Design the propeller that turns counter-clockwise, seen from above, on a 5-inch freestyle quadcopter. Pilots break them often, so it must be cheap and tough.

- It stands on a flat seat 11 mm across, over a 5 mm shaft that rises 12.2 mm above the seat. The shaft is threaded M5 from 4.5 mm up. A flanged lock nut 5.4 mm high clamps the hub and needs its full thread.
- The nearest body corner is 65.4 mm from the shaft's axis.
- Wanted: about 12 N of thrust at 29,000 rpm, from a motor that gives 0.15 N m for seconds.
- The shop can't form walls thinner than 1 mm, except at a tapering edge.
- Outdoors, in grass and grit. 1,000 a year are fitted to new aircraft.

Blades that hit branches should flex before they snap, so this is polycarbonate, injection moulded in one piece.

The body corners allow a radius of 65 mm. I take 62.25, which leaves 3 mm, and the tips then run at pi x 0.1245 x 29,000 / 60 = 189 m/s. There are three blades, up to 12.5 mm in chord. I estimate 12 N for 0.11 N m, still to be tested.

Thickness falls from 1.9 mm near the hub to 1.1 at the tip, which the mould can still fill. The last 1.5 mm of chord tapers to a 0.3 mm trailing edge. Near the hub that edge thickens to 0.7 mm, because the blade's pull passes through it and a thin edge would start a crack.

Polycarbonate cracks from sharp inner corners, and the blade bends hardest where it meets the hub. So a radius of about 0.5 mm runs round each root, above and below the blade and round its leading edge. It shrinks over the last 3 mm toward the trailing edge, under which only about 0.3 mm of hub is left. The last 0.8 mm or so stays sharp, but there the blade stands out from the hub by less than 0.3 mm.

The hub is 12.6 mm across and 6.5 high, so the nut still gets its full thread. It is cored from below to walls of about 1.1 mm with three ribs, which avoids a thick lump that would sink as it cools.

The model, in CadQuery:

```python
"""Propeller CCW."""

import math
import cadquery as cq

PROP_D, BLADES, HUB_D, HUB_H, HUB_BORE, TRAILING_EDGE, CAMBER = 124.5, 3, 12.6, 6.5, 5.1, 0.3, 0.04
HUB_CORE = (3.7, 5.1, 4.8)            # radii and depth of the coring under the hub
BLADE = [(3, 5.0, -5.4, 4.8, 1.0, 2.0), (7, 6.1, -4.1, 5.3, 0.8, 1.9), (13, 6.9, -4.2, 5.8, 0.7, 1.7), (21, 7.4, -4.0, 5.8, 0.7, 1.5),
         (30, 7.3, -3.3, 5.4, 0.8, 1.3), (40, 5.8, -3.5, 4.7, 1.1, 1.15), (49, 3.6, -4.2, 3.9, 1.4, 1.1), (56, 1.4, -4.8, 3.1, 1.4, 1.1),
         (60, -0.6, -5.0, 2.4, 1.3, 1.1), (62.6, -3.3, -5.1, 1.6, 1.2, 1.1)]
ROOT_SWELL = {3: 1.0, 7: 0.4}         # radius, and the thickness that the trailing edge gains there: it carries the blade's pull into the hub
ROOT_FILLET, FILLET_RUN, FILLET_STEPS = 0.5, 3, 60   # keeps the blade's root from cracking; it shrinks over this length toward the trailing edge, where little hub is left below
BLADE_NOSE = 0.3                      # elliptical, as a share of the chord
BLADE_WALL, BLADE_TAIL = 1.1, 1.5     # just over the 1 mm that the mould can fill; the blade keeps this up to the taper of its trailing edge and out to its tip


def turned(profile):
    """A solid of revolution about z through (radius, z)."""
    return cq.Workplane("XZ").polyline(profile).close().revolve(360, (0, 0), (0, 1))


def blade_line(row, side):
    """Points from the trailing to the leading edge: side 1 the back, -1 the face, 0 the camber line."""
    x, lead_y, trail_y, lead_z, trail_z, thick = row
    width, height = lead_y - trail_y, lead_z - trail_z
    chord = math.hypot(width, height)
    tail, nose = min(BLADE_TAIL, chord / 3), BLADE_NOSE * chord
    stations = [(0, TRAILING_EDGE), (tail / 2, 0.75 * BLADE_WALL)]   # distance from the trailing edge, and thickness
    stations += [(tail + k * (chord - nose - tail), thick - (thick - BLADE_WALL) * (1 - k) ** 2) for k in (0, 0.25, 0.6)]
    stations = [(s, t + ROOT_SWELL.get(x, 0) * (1 - s / (chord - nose))) for s, t in stations]
    stations += [(chord - nose + nose * math.sin(a), thick * math.cos(a)) for a in map(math.radians, (0, 30, 60, 90))]
    camber_line = lambda t: cq.Vector(x, trail_y + width * t, trail_z + height * t + 4 * CAMBER * width * t * (1 - t))
    return [camber_line(s / chord) + cq.Vector(0, 0, side * t / 2 * chord / width) for s, t in stations]


def blade_curve(points):
    return cq.Edge.makeSpline(points, parameters=list(range(len(points))))


def blade_section(row):
    back, face = blade_line(row, 1), blade_line(row, -1)
    return cq.Wire.assembleEdges([blade_curve(back + face[-2::-1]), cq.Edge.makeLine(face[0], back[0])])


def hub_blank():
    hub = turned([(0, 0), (HUB_D / 2, 0), (HUB_D / 2 - 0.1, HUB_H), (0, HUB_H)])
    return hub.faces(">Z").edges("%CIRCLE").fillet(0.3)


def root_fillet(blade):
    """Sections of the fillet round the blade's root; each dips slightly into hub and blade, so that it joins them cleanly."""
    skin = max(blade.faces().vals(), key=lambda f: f.Area())
    root = blade.cut(hub_blank().rotate((0, 0, 0), (0, 0, 1), 180)).faces("%CONE").val()
    corner = max(root.Edges(), key=lambda e: e.Length())   # from the trailing edge round the leading edge and back
    length = corner.Length()
    sections = []
    for k in range(1, FILLET_STEPS):
        turn = 2 * math.pi * k / FILLET_STEPS
        t = (turn + 0.9 * math.sin(turn)) / (2 * math.pi)   # closest together round the leading edge
        at = corner.positionAt(t)
        r = ROOT_FILLET * min(1, min(t, 1 - t) * length / FILLET_RUN)
        hub, face = cq.Vector(at.x, at.y, 0).normalized(), skin.normalAt(at)   # both point into the air
        along = (hub + cq.Vector(1, 0, 0)).cross(face).normalized()
        hub = (hub - along * hub.dot(along)).normalized()
        out = (hub + face) * (1 / (1 + hub.dot(face)))
        centre, inside = at + out * (0.95 * r), at - out * 0.15
        arc = [centre - (hub * (1 - n / 4) + face * (n / 4)).normalized() * r for n in range(5)]
        sections.append(cq.Wire.assembleEdges(
            [blade_curve(arc), cq.Edge.makeLine(arc[-1], inside), cq.Edge.makeLine(inside, arc[0])]))
    return sections


def hub_bore():
    return turned([(0, 0), (HUB_BORE / 2 + 0.06, 0), (HUB_BORE / 2, HUB_H), (0, HUB_H)])


def round_hub(shape):
    """One copy of the shape for each blade."""
    return cq.Workplane("XY").polarArray(0, 0, 360, BLADES).eachpoint(lambda loc: shape.moved(loc))


def hub_coring():
    inner, outer, depth = HUB_CORE
    ring = turned([(inner - 0.05, 0), (outer + 0.05, 0), (outer - 0.05, depth), (inner + 0.05, depth)])
    foot = 0.6 - depth * math.tan(math.radians(1))
    rib = (
        cq.Workplane("YZ", origin=(HUB_D / 3 - 2, 0, 0))
        .polyline([(-foot, 0), (foot, 0), (0.6, depth), (-0.6, depth)])
        .close()
        .extrude(4)
    )
    return ring.cut(round_hub(rib.val()))


def propeller_body():
    tip = cq.Workplane("XY").circle(PROP_D / 2).extrude(2 * HUB_H, both=True).rotate((0, 0, 0), (0, 0, 1), 180)
    blade = cq.Workplane(obj=cq.Solid.makeLoft([blade_section(row) for row in BLADE])).intersect(tip)
    blade = blade.union(cq.Workplane(obj=cq.Solid.makeLoft(root_fillet(blade))))
    hub = hub_blank().rotate((0, 0, 0), (0, 0, 1), 61)   # its seam lies between two blades
    return hub.union(round_hub(blade.val()))


result = propeller_body().cut(hub_bore()).cut(hub_coring())
```
